A servo gear has to turn on an axis that is blocked from below by a fixed turret, 6.8 mm across at most. The turret's bronze bush, 3.5 mm in outside diameter, has its top face at z = 0, our datum, and the gear rests and turns on that face.

The driving pinion has 12 teeth of module 0.3, shifted +0.35 module, at 8.4 mm centre distance. Its teeth span z −2.9 to −1.0. Another wheel turns below z −2.9. A second pinion, 5.9 mm over its tips, stands on the driving pinion's axis from z −0.95 upward.

This gear must carry a steel pinion on a 3.03 mm spigot, 3.15 mm long, with the pinion's teeth starting at z 3.2. The pinion's 2 mm pin runs on down through the gear and turns in the bush. It passes 0.09 N m at stall and turns at about 1,190 rpm in grease. Backlash: 0.07 module on this gear. Make 20,000 a year.

The teeth have to run lower than the face the gear rests on, so the wheel becomes a bell that fits over the turret. It is turned from C360 brass bar from both ends, then hobbed; brass is strong enough for 0.09 N m and cuts fast.

The 8.4 mm centre distance gives 44 teeth, shifted −0.35. They are 1.3 mm wide and start 2.6 mm below the datum, within the pinion's face.

The bell's bore is 7.4 mm, 0.3 mm clear of the turret all round, and its flat floor is the thrust face. Outside it is 9.2 mm, which leaves a 0.9 mm wall and passes the neighbouring pinion by about 0.9 mm.

Above the 1.2 mm roof a 5 mm neck rises to z 3.2. It lengthens the 3 mm bore to 3.2 mm, so the spigot's 0.03 mm press has its full length to hold on, with a 1 mm wall round it.

The model, in CadQuery:

```python
"""Wheel 2, the bell-shaped gear. Here z = 0 is the lower face of its teeth, 2.6 mm below the brief's datum."""

import math
import cadquery as cq


class Gear:
    def __init__(self, module, teeth, shift, backlash, angle=20):
        self.module = module
        self.teeth = teeth
        self.shift = shift
        self.backlash = backlash
        self.angle = angle


SHIFT = 0.35
BACKLASH = 0.07
WHEEL_2 = Gear(0.3, 44, -SHIFT, BACKLASH)
SMALL_SEAT = 3
WHEEL_2_W = 1.3
BELL_D, BELL_H, BELL_BORE, BELL_DEEP, BELL_NECK_D, BELL_TOP = 9.2, 3.8, 7.4, 2.6, 5, 5.8


def polar(r, degrees):
    return r * math.cos(math.radians(degrees)), r * math.sin(math.radians(degrees))


def tip_d(gear):
    return gear.module * (gear.teeth + 2 + 2 * gear.shift)


def root_d(gear):
    return gear.module * (gear.teeth - 2.5 + 2 * gear.shift)


def half_tooth(gear, r):
    """Half the angle that an involute tooth takes up at radius r, in degrees."""
    angle = math.radians(gear.angle)
    base = gear.module * gear.teeth / 2 * math.cos(angle)
    here = math.acos(min(base / r, 1))
    at_pitch = (math.pi / 2 + 2 * gear.shift * math.tan(angle) - gear.backlash) / gear.teeth
    return math.degrees(at_pitch + math.tan(angle) - angle - math.tan(here) + here)


def toothed(gear):
    """The outline of a spur gear, with a tooth on +x."""
    tip, root = tip_d(gear) / 2, root_d(gear) / 2
    foot = gear.module * gear.teeth / 2 * math.cos(math.radians(gear.angle))
    middle = (foot + tip) / 2
    low, mid, high = [half_tooth(gear, r) for r in (foot, middle, tip)]
    pitch = 360 / gear.teeth
    outline = cq.Workplane("XY").moveTo(*polar(root, -low))
    for i in range(gear.teeth):
        a = i * pitch
        outline = (
            outline.lineTo(*polar(foot, a - low))
            .threePointArc(polar(middle, a - mid), polar(tip, a - high))
            .threePointArc(polar(tip, a), polar(tip, a + high))
            .threePointArc(polar(middle, a + mid), polar(foot, a + low))
            .lineTo(*polar(root, a + low))
            .threePointArc(polar(root, a + pitch / 2), polar(root, a + pitch - low))
        )
    return outline.close()


wheel = (
    toothed(WHEEL_2)
    .extrude(WHEEL_2_W)
    .union(cq.Workplane("XY").circle(BELL_D / 2).extrude(BELL_H))
    .union(cq.Workplane("XY").circle(BELL_NECK_D / 2).extrude(BELL_TOP))
    .cut(cq.Workplane("XY").circle(BELL_BORE / 2).extrude(BELL_DEEP))
    .cut(cq.Workplane("XY").circle(SMALL_SEAT / 2).extrude(BELL_TOP))
)

result = wheel
```
